Inside the drive, the tape winds onto this reel. One goes into each of 20,000 drives a year. Heights start from the motor's rotor face, which is 26 mm across, with a 4 mm spigot and three M2 threads on a 20 mm circle.

The tape is 12.65 mm wide, centred at 12.65 mm, and builds a 94 mm pack on a 44 mm winding face. Other parts begin 49 mm from the axis, except some thin wires, which come down beside the reel as near as 46 mm. Thousands of wraps squeeze the hub, and the winding face must run true.

A leader block pulls the tape in. It is 6 mm wide and, with its guide pegs, reaches from height 1.45 to 23.7. It arrives counterclockwise, seen from above, along an arc of 47.4 mm radius, centred at (42, -22) from the reel's axis, and stops with its own axis on the reel's. Its curved end then closes the gap in the winding face. The upper flange is added later; the reel's screws must stay reachable from above.

The block needs an open way to the axis, yet the hub must stay round under the pack. I mould the reel in PC with hub and lower flange in one piece. Draft would leave the winding face conical, so it is moulded with stock and milled to a 44 mm cylinder.

The flange is 95 mm across, 0.5 mm beyond the pack all round and 1.5 mm clear of the solid parts round it. The wires, at 46 mm from the axis, run 1.5 mm inside its edge, and the turning reel would rub them through. A smaller flange is no cure, since the full pack itself reaches 47 mm. So I ask the wiring's designer to move them at least 3 mm outwards before the drive is built, and to fix them above and below the reel, so that they pass it at least 49 mm from its axis and clear the flange by 1.5 mm too. The winding space is 13.2 mm high, 0.55 mm more than the tape.

A curved channel follows the block's arc to the axis. It is 7 mm wide at the top of the hub, narrows slightly with draft, and flares outside the hub to catch the block.

The hub is hollow, with a 2 mm wall to keep the moulding even, and 1.2 mm ribs that hold the wall against the pack. Its 1.2 mm floor has the spigot hole and three screw holes, and the open top leaves room for the flange to be centred.

CAD program (FreeCAD, mm):

```python
"""Take-up reel. Its hub is moulded with draft, and then milled to a cylinder."""

import math
import FreeCAD as App
import Part
from FreeCAD import Vector

DECK_Z = 20.2
STOCK = 0.3  # on faces that are milled
CARTRIDGE_H = 21.5
DROP = 6
OVERTRAVEL = 0.9
TRAY_Z = 27.5
ROTOR_Z = DECK_Z + 0.3
SEAT_Z = TRAY_Z - DROP + OVERTRAVEL
TAPE_Z = SEAT_Z + CARTRIDGE_H / 2
TAKE_UP = (-12, 163)
ROTOR_HOLES = 10
SPIGOT_D = 4
REEL_D, HUB_D, HUB_WALL, REEL_GAP, REEL_T, CHANNEL = 95, 44, 2, 13.2, 1.2, 6.7
ARM_AT = (30, 141)
PARK_ANGLE = -42


def polar(centre, radius, angle):
    return centre[0] + radius * math.cos(math.radians(angle)), centre[1] + radius * math.sin(math.radians(angle))


def bearing_of(a, b):
    return math.degrees(math.atan2(b[1] - a[1], b[0] - a[0]))


def three_round(centre, radius, first=0):
    return [polar(centre, radius, first + 120 * k) for k in range(3)]


ARM_L, ARM_SWEEP = math.dist(ARM_AT, TAKE_UP), bearing_of(ARM_AT, TAKE_UP) - PARK_ANGLE
HUB_SCREWS = three_round((0, 0), ROTOR_HOLES)


def turned(*profile):
    """A solid of revolution from its (radius, z) corners."""
    corners = [Vector(x, 0, z) for x, z in profile]
    return Part.Face(Part.makePolygon(corners + corners[:1])).revolve(Vector(0, 0, 0), Vector(0, 0, 1), 360)


def line(start, end):
    return Part.LineSegment(start, end).toShape()


def arc(start, middle, end):
    return Part.Arc(start, middle, end).toShape()


def inset(edges, distance):
    """A counterclockwise loop of lines and arcs, moved inwards with its corners kept sharp."""

    def inward(edge, t):
        return Vector(0, 0, 1).cross(edge.tangentAt(t))

    corners = []
    for before, after in zip(edges[-1:] + edges[:-1], edges):
        n, m = inward(before, before.LastParameter), inward(after, after.FirstParameter)
        corners.append(after.valueAt(after.FirstParameter) + (n + m) * (distance / (1 + n.dot(m))))

    moved = []
    for edge, start, end in zip(edges, corners, corners[1:] + corners[:1]):
        if isinstance(edge.Curve, Part.Line):
            moved.append(line(start, end))
        else:
            t = (edge.FirstParameter + edge.LastParameter) / 2
            middle = edge.valueAt(t) + inward(edge, t) * distance
            moved.append(arc(start, middle, end))
    return moved


def channel(width, margin=0):
    """The leader block's way in to the axis, with a funnel outside the hub."""
    centre, end = (ARM_AT[0] - TAKE_UP[0], ARM_AT[1] - TAKE_UP[1]), PARK_ANGLE + ARM_SWEEP

    def beside(side, flare, radius):
        reach = ARM_L + side * (width / 2 + flare)
        return Vector(*polar(centre, reach, end - math.degrees(math.acos(min((ARM_L**2 + reach**2 - radius**2) / (2 * ARM_L * reach), 1)))))

    edges = [
        arc(beside(-1, 0, width / 2), beside(-1, 0, HUB_D / 4), beside(-1, 0, HUB_D / 2 - 0.8)),
        line(beside(-1, 0, HUB_D / 2 - 0.8), beside(-1, 0.6, HUB_D / 2 + STOCK)),
        arc(beside(-1, 0.6, HUB_D / 2 + STOCK), beside(-1, 1.2, 0.4 * REEL_D), beside(-1, 1.9, 0.55 * REEL_D)),
        line(beside(-1, 1.9, 0.55 * REEL_D), beside(1, 1.9, 0.55 * REEL_D)),
        arc(beside(1, 1.9, 0.55 * REEL_D), beside(1, 1.2, 0.4 * REEL_D), beside(1, 0.6, HUB_D / 2 + STOCK)),
        line(beside(1, 0.6, HUB_D / 2 + STOCK), beside(1, 0, HUB_D / 2 - 0.8)),
        arc(beside(1, 0, HUB_D / 2 - 0.8), beside(1, 0, HUB_D / 4), beside(1, 0, width / 2)),
        arc(beside(1, 0, width / 2), Vector(*polar((0, 0), width / 2, end + 90)), beside(-1, 0, width / 2)),
    ]
    return Part.Wire(inset(edges, margin) if margin else edges)


def draft(depth, taper=0.6):
    return depth * math.tan(math.radians(taper))


def drafted(outline, foot, z, depth):
    """A core from its outline at height z down to its foot."""
    return Part.makeLoft([outline.translated(Vector(0, 0, z)), foot.translated(Vector(0, 0, z - depth))], True)


def channel_core():
    top = TAPE_Z + REEL_GAP / 2 - ROTOR_Z
    depth = top - REEL_T
    return drafted(channel(CHANNEL + 0.3), channel(CHANNEL + 0.3, draft(depth)), top, depth)


low, top, r = TAPE_Z - REEL_GAP / 2 - ROTOR_Z, TAPE_Z + REEL_GAP / 2 - ROTOR_Z, HUB_D / 2

reel = turned((0, 0), (r - 0.1, 0), (r, low - REEL_T), (REEL_D / 2, low - REEL_T), (REEL_D / 2, low), (r, low), (r, top), (0, top))

# the seam of the disc lies in the channel, so that its rim stays in one piece
disc = Part.Face(Part.Wire(Part.makeCircle(r - HUB_WALL))).rotated(Vector(0, 0, 0), Vector(0, 0, 1), 50)
hollow = disc.cut(Part.Face(channel(CHANNEL + 3)))
reel = reel.cut(hollow.translated(Vector(0, 0, top)).extrude(Vector(0, 0, -1.7)))

# ribs, against the pressure of the pack
ribs = [
    Part.makePlane(r, 1.2, Vector(0, -1.2 / 2, 0)).rotated(Vector(0, 0, 0), Vector(0, 0, 1), angle)
    for angle in (150, 210, 270, 330)
]
pockets = hollow.cut(ribs)
depth = top - 1.7 - REEL_T
for pocket in pockets.Faces:
    outline = pocket.OuterWire
    foot = outline.makeOffset2D(-draft(depth), 2).Wires[0]
    reel = reel.cut(drafted(outline, foot, top - 1.7, depth))

reel = reel.cut(channel_core())
reel = reel.cut(Part.makeCylinder((SPIGOT_D + 0.1) / 2, REEL_T))
for x, y in HUB_SCREWS:
    reel = reel.cut(Part.makeCylinder(2.4 / 2, REEL_T, Vector(x, y, 0)))

result = reel.removeSplitter()
Part.show(result)
```
